- Seal the rear connector panel of a robot's base against dust and splashes of oil.
- The panel is a flat sheet, 130 × 170 mm with 5 mm corners. It closes an opening of 106 × 146 mm with 8 mm corners in a milled casting; both share one centre, the datum.
- Eight M4 screws clamp it, at 59 mm to each side and 79 mm up and down: four in the corners, four midway between.
- Panel and casting together may be 0.2 mm out of flat.
- Technicians open the panel between hires, so the seal should survive being reused.
- 0 to 40 °C; 1,500 a year.

The seal has to make up 0.2 mm of unevenness. I use 2 mm closed-cell NBR sponge and squeeze it to 1.25 mm: the 0.75 mm covers the gap. Even if half of that squeeze stays in the sponge, it is still 1.6 mm thick when the panel goes back on. NBR also stands the oil.

Solid rubber would fall short. It can only bulge, and a frame 12 mm wide and 1.5 mm thick has little edge to bulge from. At 60 Shore A its stiffness is about 60 MPa, so squeezing it to 1.25 mm takes 10 MPa on 6,500 mm², or 8 kN a screw. An M4 screw gives about 4 kN, which squeezes such a frame by some 0.12 mm: less than the 0.2 mm, and the sheet bows between the screws as well. The sponge needs only about 80 N a screw, and still presses where the gap is 1.45 mm.

The screws would crush the sponge if nothing stopped them. So I add eight steel spacer rings to the parts list, 4.3 mm inside, 7 mm outside and 1.25 mm high. They sit in the frame's screw holes, and the panel is clamped hard against them.

It is one closed frame, 12 mm wide, that follows the panel outside and the opening inside. Nothing sticks out to be trapped or to catch wires. The 7 mm screw holes sit in the middle of that width, with 2.5 mm of sponge on each side, so the sealing line runs unbroken past every screw. The screws also hold the frame in place, and no glue has to be scraped off when the panel is opened.

A flat shape with no steps suits a steel-rule die: outline, window and holes are cut in one stroke.

The part in CadQuery (millimetres):

```python
"""Panel gasket."""

import cadquery as cq

GASKET_SHEET = 2  # closed-cell NBR sponge, free
SPACER_D = 7  # steel rings round the screws, 1.25 high, that stop the panel
PANEL_W = 130
PANEL_H = 170
PANEL_RIM = 12

PANEL_SCREWS = [(i * (PANEL_W - PANEL_RIM) / 2, j * (PANEL_H - PANEL_RIM) / 2) for i in (-1, 0, 1) for j in (-1, 0, 1) if i or j]


def centred(width, height, r):
    return cq.Workplane("XY").rect(width, height).extrude(GASKET_SHEET).edges("|Z").fillet(r)


result = (
    centred(PANEL_W, PANEL_H, 5)
    .cut(cq.Workplane("XY").pushPoints(PANEL_SCREWS).circle(SPACER_D / 2).extrude(GASKET_SHEET))
    .cut(centred(PANEL_W - 2 * PANEL_RIM, PANEL_H - 2 * PANEL_RIM, 8))
)
```
